The handset of a remote control toy should look like a field radio, though no loudspeaker lies behind its face. Design the light-coloured face plate, 100,000 a year. Heights are from the handset's lower end. The case offers a flat land: an oval of about 46 × 52 mm centred at 84 mm, and a tongue some 34 mm wide from there down to 22 mm. It has 2.7 mm holes through its wall on the centre line at 38, 48.8 and 84 mm. Two key frames stand 3 mm above the land at 45.3 mm height, 18 mm either side of the centre: 12.8 × 24.4 mm on the left and 15.8 mm square on the right. The case ends at 112 mm with a rounded top edge, and a knob on top begins 7.7 mm behind the land. Thumbs press on the plate with up to 30 N.

Since no sound passes, the grille can be blind. Sixteen grooves, 1.3 mm wide, are cut 1.6 mm into a sunken field and leave 1.2 mm of plastic behind them. The thumb meets a closed plate backed by the case, and no dirt gets in there.

The grille is an oval of 47 × 53 mm, 4.4 mm high, and overlaps the land's edge to hide it. Four round lugs look like screw heads; they are cored from behind against sinking. They reach up to 5 mm past the land. Ending level with it, they would hang 1.2 to 2.5 mm clear of the case, where a fingernail can catch, so they are carried down to the case, as the saddle is. A saddle 24 mm wide runs over the case's top edge and ends 7.4 mm behind the land, just short of the knob.

The tongue is 1.5 mm thick. Its edges are notched round the key frames with about 0.2 mm a side. It also has three rimmed ports and a small mock lamp, with no lamp behind it. A hole right through would meet the one in the case at 48.8 mm and let dirt and drink into the handset; so it is a dimple 0.8 mm deep, which leaves 0.7 mm of plastic.

Two 2.6 mm pegs locate the plate, and cement holds it. Moulding it in white ABS gives the whole face in one piece without paint. Left solid, the grille's rim would be 4.4 mm high and nearly 4 mm wide, and the saddle up to 5 mm thick, beside walls of 1.2 to 1.5 mm: both would sink and mark the face. So they are cored from behind to walls of about 1.5 mm. With parallel walls the sixteen grooves would hold the plate in the front half of the mould, so they have 1° of draft a side.

The part in CadQuery (millimetres):

```python
"""Grille plate, drawn lying flat: y is the height from the handset's lower end, z = 0 is the case's land and z points out of the face."""

import math
import cadquery as cq

RIB = 1.2
DRAFT = 1
PAST = 1.2  # how far a shell's hollow runs past its seam
GLUE_GAP = 0.05
LEAD_IN = 0.3
PEG_D, PEG_L = 2.6, 2.2
HANDSET_L = 112
HANDSET = [(25, 0, 21), (30.2, 45, 150), (28, HANDSET_L, 14)]
HANDSET_DEPTH, HANDSET_EDGE = 14, 10
FACE_DEPTH, FACE_T = 15.2, 1.5  # the walls round the hollows are as thick as the tongue
GRILLE_Z, GRILLE_SIZE, GRILLE_RING, GRILLE_H, GRILLE_SLOTS, GRILLE_PITCH = 84, (47, 53), 4, 4.4, 16, 2.6
LUG_D, LUG_SPAN, LUG_DOT_D, LUG_ROOT = 7.4, (36.6, 34.4), 1.8, -3  # the root lies inside the case, which is cut out of the lug
SADDLE, SADDLE_W, SADDLE_END = [(100, 2.4), (110, 2.4, 3), (112.7, -3, 5), (112.9, -12), (100, -12)], 24, -7.4  # height, rise above the plinth; the outline runs past the saddle's end
FACE_TONGUE = [(16.6, 21.4, 4), (18.6, 74, 0)]
PORT_D, PORT_Z, PORT_PITCH, PORT_RIM, LAMP_HOLE_Z = 6.8, 28.2, 10.6, (0.9, 0.4), 48.8
FACE_PEGS = [(0, 38), (0, GRILLE_Z)]
KEY_Z, ROCKER_X, ROCKER_SIZE, BUTTON_X, BUTTON_SIZE = 45.3, -18, (8.4, 20), 18, (11.4, 11.4)
KEY_FRAME = 2.2


def both_sides(half):
    """The corners of a symmetric outline, from those of its right half."""
    return [*half, *[(-u, *rest) for u, *rest in reversed(half) if u]]


def oblong(width, height, radius=0, at=(0, 0)):
    return [(at[0] + i * width / 2, at[1] + j * height / 2, radius) for i, j in ((1, -1), (1, 1), (-1, 1), (-1, -1))]


def span(u0, u1, v0, v1, radius=0):
    return oblong(abs(u1 - u0), abs(v1 - v0), radius, ((u0 + u1) / 2, (v0 + v1) / 2))


def outline(corners, inset=0):
    """A flat wire through corners (u, v, radius), moved inward by inset."""
    if sum(a[0] * b[1] - b[0] * a[1] for a, b in zip(corners, corners[1:] + corners[:1])) < 0:
        corners = corners[::-1]
    points = [cq.Vector(corner[0], corner[1], 0) for corner in corners]
    turns = []
    for k, corner in enumerate(corners):
        come, go = (points[k] - points[k - 1]).normalized(), (points[(k + 1) % len(points)] - points[k]).normalized()
        point = points[k] + cq.Vector(-come.y - go.y, come.x + go.x, 0) * (inset / (1 + come.dot(go)))
        if len(corner) < 3 or not corner[2]:
            turns.append([point])
            continue
        radius = max(corner[2] - math.copysign(1, come.cross(go).z) * inset, min(corner[2], 0.45))
        half_turn = come.getAngle(go) / 2
        middle = point + (go - come).normalized() * (radius / math.cos(half_turn) - radius)
        turns.append([point - come * (radius * math.tan(half_turn)), middle, point + go * (radius * math.tan(half_turn))])
    edges = []
    for before, turn in zip(turns[-1:] + turns, turns):
        edges.append(cq.Edge.makeLine(before[-1], turn[0]))
        if len(turn) == 3:
            edges.append(cq.Edge.makeThreePointArc(*turn))
    return cq.Wire.assembleEdges(edges)


def disc(diameter, at):
    return cq.Wire.makeCircle(diameter / 2, cq.Vector(at[0], at[1], 0), cq.Vector(0, 0, 1))


def oval(width, height, at, inset=0):
    """An oval of four arcs."""
    a, b = max(width, height) / 2, min(width, height) / 2
    small = 1.2 * b * b / a if a > 1.25 * b else 0.85 * b
    large = ((a - small) ** 2 + b * b - small * small) / (2 * (b - small))
    way = cq.Vector(a - small, large - b, 0).normalized()
    u, v = a - small + way.x * (small - inset), way.y * (small - inset)
    a, b = a - inset, b - inset
    arcs = [((u, -v), (a, 0), (u, v)), ((u, v), (0, b), (-u, v)), ((-u, v), (-a, 0), (-u, -v)), ((-u, -v), (0, -b), (u, -v))]
    turn = (lambda p: p) if width > height else (lambda p: (-p[1], p[0]))
    place = lambda p: cq.Vector(at[0] + turn(p)[0], at[1] + turn(p)[1], 0)
    return cq.Wire.assembleEdges([cq.Edge.makeThreePointArc(*[place(p) for p in arc]) for arc in arcs])


def prism(wire, start, end, draft=DRAFT, edge=0):
    """A wire drawn up or down from one height to another, narrowing by draft, its top edge rounded."""
    face = cq.Face.makeFromWires(wire)
    way = face.normalAt() * abs(end - start)
    body = cq.Workplane(obj=cq.Solid.extrudeLinear(face, way, draft))
    if way.z * (end - start) < 0:
        body = body.mirror("XY")
    if edge:
        body = body.faces(">Z").edges().fillet(edge)
    return body.translate((0, 0, start))


def grille_outline(inset=0):
    return oval(*GRILLE_SIZE, (0, GRILLE_Z), inset)


def tongue_outline(inset=0):
    return outline(both_sides(FACE_TONGUE), inset)


def under_plate(inset):
    """The handset's front, as it lies behind the grille plate: the pillow-shaped case with its plinth."""
    case = prism(outline(both_sides(HANDSET), inset), -PAST - FACE_DEPTH, HANDSET_DEPTH - inset - FACE_DEPTH, edge=HANDSET_EDGE - inset)
    for wire in (grille_outline(inset + 0.5), tongue_outline(inset + 0.5)):
        case = case.union(prism(wire, 2 + inset - FACE_DEPTH, -inset))
    return case


def saddle_block(inset=0):
    """The saddle before the case is cut out of it; with an inset it is the hollow, and runs past the saddle's end."""
    plan = outline(span(-SADDLE_W / 2, SADDLE_W / 2, GRILLE_Z + GRILLE_SIZE[1] / 2 - 2 * GRILLE_RING, 120), inset)
    # The side view is turned from XY to YZ
    side = prism(outline(SADDLE, inset), -SADDLE_W, SADDLE_W, 0).rotate((0, 0, 0), (1, 1, 1), 120)
    return side.intersect(prism(plan, SADDLE_END - inset, GRILLE_H))


def lug_hollow(x, y):
    """The hollow behind a lug; it runs toward the grille's middle and opens into the rim's."""
    half = LUG_D / 2 - FACE_T
    slot = prism(outline(span(-half, LUG_D, -half, half, half - 0.1)), LUG_ROOT - 1, GRILLE_H - 2.2)
    return slot.rotate((0, 0, 0), (0, 0, 1), math.degrees(math.atan2(GRILLE_Z - y, -x))).translate((x, y, 0))


centre, floor = (0, GRILLE_Z), GRILLE_H - 1.6
lugs = [(u, v) for u, v, _ in oblong(*LUG_SPAN, at=centre)]
ports = [(k * PORT_PITCH, PORT_Z) for k in (-1, 0, 1)]
handset = under_plate(-GLUE_GAP)

plate = prism(tongue_outline(), 0, FACE_T, 0, 0.6)
plate = plate.union(prism(grille_outline(), 0, GRILLE_H, 4, 1.2))
plate = plate.union(saddle_block().cut(handset))
for at in lugs:
    plate = plate.union(prism(disc(LUG_D, at), LUG_ROOT, GRILLE_H + 0.3, 2, 0.8).cut(handset))

# Rim, saddle and lugs are hollowed from behind; then the back of the sunken field is put in again, clear of the rim
plate = plate.cut(prism(grille_outline(FACE_T), -1, GRILLE_H - FACE_T)).cut(saddle_block(FACE_T))
for at in lugs:
    plate = plate.cut(lug_hollow(*at))
plate = plate.union(prism(grille_outline(GRILLE_RING - FACE_T), GRILLE_H - 1, floor - FACE_T))
grooved = outline(oblong(GRILLE_SIZE[0], (GRILLE_SLOTS - 0.5) * GRILLE_PITCH + 2 * FACE_T, at=centre))
plate = plate.union(prism(grille_outline(GRILLE_RING + 0.9 - FACE_T), floor - 1, 0).intersect(prism(grooved, floor, -1)))
for at in ports:
    plate = plate.union(prism(disc(PORT_D + 2 * PORT_RIM[0], at), 1, FACE_T + PORT_RIM[1], 5, 0.3))
plate = plate.cut(prism(grille_outline(GRILLE_RING - 0.4), GRILLE_H, floor, 12))
for at in lugs:
    plate = plate.cut(prism(disc(LUG_D / 2, at), GRILLE_H + 1, GRILLE_H - 0.8, 10))
    plate = plate.union(prism(disc(LUG_DOT_D, at), GRILLE_H - 0.8, GRILLE_H, 5, 0.5))

rows = [GRILLE_Z + (k - (GRILLE_SLOTS - 1) / 2) * GRILLE_PITCH for k in range(GRILLE_SLOTS)]
field = prism(grille_outline(GRILLE_RING + 0.9), floor + 0.1, RIB)
for z in rows:
    slot = prism(outline(oblong(GRILLE_SIZE[0], GRILLE_PITCH / 2, at=(0, z))), floor + 0.2, 0)
    plate = plate.cut(slot.intersect(field))

for x, size in [(ROCKER_X, ROCKER_SIZE), (BUTTON_X, BUTTON_SIZE)]:
    plate = plate.cut(prism(outline(oblong(*size, 1.4, (x, KEY_Z)), -KEY_FRAME - 0.2), -1, 5, 0))
for at in ports:
    plate = plate.cut(prism(disc(PORT_D, at), -1, 5, 0))
plate = plate.cut(prism(disc(PEG_D, (0, LAMP_HOLE_Z)), FACE_T + 0.2, FACE_T - 0.8))  # the mock lamp is blind, as the case has a hole behind it

pegs = cq.Workplane("XY").pushPoints(FACE_PEGS).circle(PEG_D / 2).extrude(-PEG_L).faces("<Z").edges().chamfer(LEAD_IN)
result = plate.union(pegs)
```
